Needed: the rear skin of a folding drone's fuselage, 100 a year, for outdoor use. x runs aft from the main rotor axis, z up from the ground.
- Front shell: 1.6 mm wall, ends at x 75.8. The joint must shed rain and align both halves.
- Frame ears: top at z 243.5, M3 from below at x 96 and 204, y ±37.
- Arm hinges: metal bases about 39 mm across, centred at x 202, z 265.5, stand out through each side. The frame carries them.
- Arm latches: a vertical M3 x 50 bolt at x 224, y ±53, head seated at z 290.5. The hinge base takes its side load; the shell holds its thread. The lever needs z 255 to 276 free.
- Tail plate: closes the end at x 243, M3 at y ±27, z 246 and 284.
- Avionics tray: slides in from the tail, 66 mm wide, top at z 294, with 3 mm rubber buffers at x 90, y ±28.5. Its front must be held down and centred.
- Battery: 82 mm wide, hangs under the frame and slides 18 mm aft to come out. The lug at its rear reaches z 238.
- Arm leads: their plugs lie on the frame at z 243.5 and are drawn out at the tail.

Ledges, shoulders and blind bosses point in every direction here, and the quantity is small, so I sinter the shell in PA12 rather than split it for a mould. The general wall is 1.6 mm.

At the front a lip 1.4 mm thick reaches 7.8 mm under the other half with a 0.2 mm gap; it aligns the two and turns water away. It stops at z 241.5, clear of the battery. Below that, the last 18 mm of the seam on each side is an open 0.2 mm slit; water that enters there runs down beside the battery and out at the open underside. The shoulders swell out round the hinge bases, with 0.4 mm all round so that no arm load enters the nylon.

The latch bolt's insert is sunk from below through a 5 mm entry, up to where the shoulder gives it a full wall. Inside, a ledge sits 2.5 mm above the tray, which squeezes its buffers by 0.5 mm and stops rattle. Ramps lead the tray in. Feet with M3 inserts stand on the frame's ears, and four lugs take the tail plate.

The part in CadQuery (millimetres):

```python
"""Rear shell."""

import math
import cadquery as cq

sides = (-1, 1)  # left, right
clear = {2: 2.4, 2.5: 2.9, 3: 3.4, 4: 4.5}  # clearance holes
slip, run = 0.2, 0.3  # a side, in printed pieces: where something is fixed in them, and where it moves
wall = 1.6
tail_x = 243
fuselage_rows = [  # x, ridge y and z, eave y and z, flank y at flank_z
    (-146, 11.4, 241, 40.5, 233, 48), (-120, 12.2, 263, 39, 255.5, 49), (-89, 13, 286, 37.4, 281, 50.3),
    (-61, 14, 304, 36.8, 299, 51.3), (-39, 14.6, 314, 36.7, 309, 51.6), (-15, 15, 318, 36.7, 312.5, 51.6),
    (60, 15, 319, 36.8, 311.7, 51.6), (150, 15, 317, 37, 308.7, 51.6), (250, 15, 314, 37.4, 305.2, 51.6)]
flank_z = 170
seam_x, lap_l, lap_t = 76, 8, 1.4  # the shell is longer than the printer: it is two halves, and the front one lifts off
rim = [(52, 236), (141, 189), (148, 189), (240, 224), (tail_x, 224)]
blister_z, flank_lean = 285, 0.105
blister_rows = [  # x, face y, top, lower edge of the face, foot
    (54, 39.3, 285.5, 284, 283), (85, 46, 294, 268, 262), (125, 50.5, 296.5, 253, 248), (140, 52, 297.5, 247, 239), (195, 56.5, 301, 246, 236.5)]
shoulder_rows = [(36, 170, 246, 231.5, 302.5, 6), (59, 178, 227, 243, 288, 8), (65, 179, 225, 244, 287, 8)]  # y, x0, x1, z0, z1, corner
tail_screw_y, tail_screw_zs = 27, (246, 284)
tail_t = 2
frame_half, plate_t = 30, 2
frame_y = frame_half + plate_t
deck_z, tray_z = 241.5, 292
deck_top, tray_top = deck_z + plate_t, tray_z + plate_t
ear_xs, ear_y, ear_screw_y = (96, 204), 41, 37  # these tabs go on through the side plates, and the shell is screwed to them
tray_half = 33
buffer_h, buffer_squeeze = 3, 0.5
lug_top = 238
arm_y, arm_z, hinge_x = 101, 265.5, 202
knuckle = 20.5  # from the pin to the arm's axis, and to the butt
butt_y = arm_y - 2 * knuckle
base_r = 19.5
base_t = 12
base_blend = 4.2
tongue_half = 5.5
tongue_y = 20.1
latch_at = (22, -7)
latch_out = 10.5
latch_x, latch_y = hinge_x + latch_at[0], butt_y + latch_at[1]
lever_t = 4
lever_seat_x = latch_at[0] - lever_t / 2
latch_bolt_z = 290.5
latch_insert_z, latch_insert_l, insert_entry = 246.5, 6, 5  # the insert is sunk to where the shoulder gives it a full wall


def block(x0, x1, y0, y1, z0, z1):
    return cq.Workplane("XY").box(x1 - x0, y1 - y0, z1 - z0, centered=False).translate((x0, y0, z0))


def even(rows, step):
    """Rows at even steps along their first number, on smooth curves that never overshoot."""
    rates = [[(v - u) / (b[0] - a[0]) for u, v in zip(a, b)] for a, b in zip(rows, rows[1:])]
    slopes = [rates[0], *([2 * p * q / (p + q) if p * q > 0 else 0 for p, q in zip(a, b)] for a, b in zip(rates, rates[1:])), rates[-1]]
    count, out = round((rows[-1][0] - rows[0][0]) / step), []
    for i in range(count + 1):
        x = rows[0][0] + (rows[-1][0] - rows[0][0]) * i / count
        k = min(sum(r[0] <= x for r in rows) - 1, len(rows) - 2)
        h = rows[k + 1][0] - rows[k][0]
        t = (x - rows[k][0]) / h
        out.append([(1 + 2 * t) * (1 - t) ** 2 * a + t * (1 - t) ** 2 * h * p + t * t * (3 - 2 * t) * b + t * t * (t - 1) * h * q
                    for a, b, p, q in zip(rows[k], rows[k + 1], slopes[k], slopes[k + 1])])
    return out


def steepness(rows, k, column):
    a, b = rows[max(k - 1, 0)], rows[min(k + 1, len(rows) - 1)]
    return math.hypot(1, (b[column] - a[column]) / (b[0] - a[0]))


def loft(polygons, ruled):
    wires = [cq.Wire.makePolygon(p, close=True) for p in polygons]
    return cq.Workplane(obj=cq.Solid.makeLoft(wires, ruled))


def fuselage_body(inset=0):
    rows, sections = even(fuselage_rows, 12), []
    for k, (x, ridge_y, ridge_z, eave_y, eave_z, flank_y) in enumerate(rows):
        drop = inset * steepness(rows, k, 2)
        half = [(flank_y - inset, flank_z - inset), (eave_y - inset, eave_z - 0.75 * drop), (ridge_y, ridge_z - drop)]
        sections.append([(x, y, z) for y, z in half] + [(x, -y, z) for y, z in reversed(half)])
    return loft(sections, False)


def shoulder(s, inset=0):
    rings = []
    for k, (y, x0, x1, z0, z1, c) in enumerate(shoulder_rows):
        y, x0, x1, z0, z1 = y - inset * (k != 1), x0 + inset, x1 - inset * 1.3, z0 + inset * 1.2, z1 - inset * 1.2
        rings.append([(x, s * y, z) for x, z in ((x0 + c, z0), (x1 - c, z0), (x1, z0 + c), (x1, z1 - c), (x1 - c, z1), (x0 + c, z1), (x0, z1 - c), (x0, z0 + c))])
    return loft(rings, True)


def blister(s, inset=0):
    flank = lambda z: fuselage_rows[-1][-1] - 0.4 - flank_lean * (z - flank_z)
    rings = []
    for x, face, top, edge, foot in blister_rows[bool(inset):]:
        ring = ((33, top, -1), (flank(top), top, -0.6), (face, blister_z, -0.6), (face, edge, 0.8), (flank(foot), foot, 0.8), (33, foot, 1))
        rings.append([(x, s * (y - inset), z + way * inset) for y, z, way in ring])
    return loft(rings, True)


def full_body(inset=0):
    """The fuselage with its blisters and shoulders."""
    body = fuselage_body(inset)
    for s in sides:
        body = body.union(blister(s, inset))
    for s in sides:
        body = body.union(shoulder(s, inset))
    return body


def base_outline(grow):
    """The hinge base with its inside corners rounded, and room round it."""
    face = (
        cq.Sketch()
        .circle(base_r)
        .rect(2 * tongue_half, 2 * tongue_y)
        .push([(lever_seat_x / 2, 0)])
        .rect(lever_seat_x, 2 * latch_out)
        .reset()
        .clean()
        .faces()
        .val()
    )
    blended = face.outerWire().offset2D(base_blend)[0].offset2D(-base_blend)[0]
    return cq.Sketch().face(blended.offset2D(grow)[0])


def make_bosses():
    # collar round the hinge base
    bosses = block(hinge_x - 22, hinge_x + 22, 56, 70, arm_z - 22, arm_z + 22).edges("|Y").fillet(17)
    # housing of the latch
    bosses = bosses.union(block(latch_x - 5, tail_x, latch_y - 6.5, 70, 230, 300).edges("|Z").fillet(2))
    for x in ear_xs:  # feet that stand on the deck's ears
        bosses = bosses.union(block(x - 4.5, x + 4.5, frame_y + 2 * run, 47, deck_top, deck_top + 6.5))
        bosses = bosses.union(block(x - 4.5, x + 4.5, ear_y + 2 * slip, 47, 232, deck_top))
    for z in tail_screw_zs:  # lugs for the tail plate
        bosses = bosses.union(block(tail_x - 6.5, 260, tail_screw_y - 4.5, 46, z - 3.5, z + 3.5))
    ledge = tray_top + buffer_h - buffer_squeeze  # holds the tray's front down
    bosses = bosses.union(
        cq.Workplane("XZ", origin=(0, 42, 0))
        .polyline([(84, ledge), (95, ledge), (101, ledge + 1.5), (101, ledge + 3), (84, ledge + 3)])
        .close()
        .extrude(42 - 24.5)
    )
    bosses = bosses.union(  # and in the middle
        cq.Workplane("XY", origin=(0, 0, tray_z - 1))
        .polyline([(84, 42), (84, tray_half + slip), (95, tray_half + slip), (101, 35), (101, 42)])
        .close()
        .extrude(ledge + 1.5 - (tray_z - 1))
    )
    bosses = bosses.mirror("XZ", union=True)
    # cross beam, under the arms' plugs
    return bosses.union(block(tail_x - 9, tail_x - tail_t - run, -46, 46, lug_top + 1, deck_top))


def make_openings():
    seat_y = butt_y - base_t - 2
    latch_z0, latch_z1 = arm_z - latch_out - run, arm_z + latch_out + run
    bolt_plane = cq.Workplane("XY", origin=(latch_x, latch_y, latch_bolt_z))
    thread_plane = cq.Workplane("XY", origin=(latch_x, latch_y, latch_insert_z))
    return (
        cq.Workplane("XZ", origin=(hinge_x, 70, arm_z))
        .placeSketch(base_outline(2 * slip))
        .extrude(70 - seat_y)
        .union(block(hinge_x + 14, latch_x + 5, latch_y - 5, 70, latch_z0, latch_z1))
        .union(block(latch_x, 250, latch_y - lever_t / 2, 70, latch_z0, latch_z1))
        .union(bolt_plane.circle(6.5 / 2).extrude(10))
        .union(bolt_plane.circle(clear[3] / 2).extrude(-60))
        .union(thread_plane.circle(4 / 2).extrude(latch_insert_l))
        .union(thread_plane.circle(insert_entry / 2).extrude(-20))
        .union(
            cq.Workplane("XY", origin=(0, 0, deck_top))
            .pushPoints([(x, ear_screw_y) for x in ear_xs])
            .circle(4 / 2)
            .extrude(5)
        )
        .union(
            cq.Workplane("YZ", origin=(tail_x, 0, 0))
            .pushPoints([(tail_screw_y, z) for z in tail_screw_zs])
            .circle(4 / 2)
            .extrude(-7)
        )
        .mirror("XZ", union=True)
    )


def make_rear_shell():
    room = full_body(wall).cut(make_bosses())
    latch_heads = (
        cq.Workplane("XY", origin=(0, 0, latch_bolt_z - 4))
        .pushPoints([(latch_x, s * latch_y) for s in sides])
        .circle(3.75)
        .extrude(4)
    )
    below_rim = (
        cq.Workplane("XZ")
        .polyline([*rim, (tail_x, 330), (270, 330), (270, 150), (52, 150)])
        .close()
        .extrude(70, both=True)
    )
    lap = (
        block(seam_x - lap_l, seam_x, -60, 60, deck_z, 330)
        .intersect(fuselage_body(wall + slip))
        .union(block(seam_x, seam_x + 1.5, -60, 60, deck_z, 330).intersect(fuselage_body(wall / 2)))
        .cut(fuselage_body(wall + slip + lap_t))
    )
    return (
        full_body()
        .union(latch_heads)
        .cut(room)
        .cut(below_rim)
        .cut(make_openings())
        .cut(block(-150, seam_x, -70, 70, 150, 330))
        .union(lap)
    )


result = make_rear_shell()
```
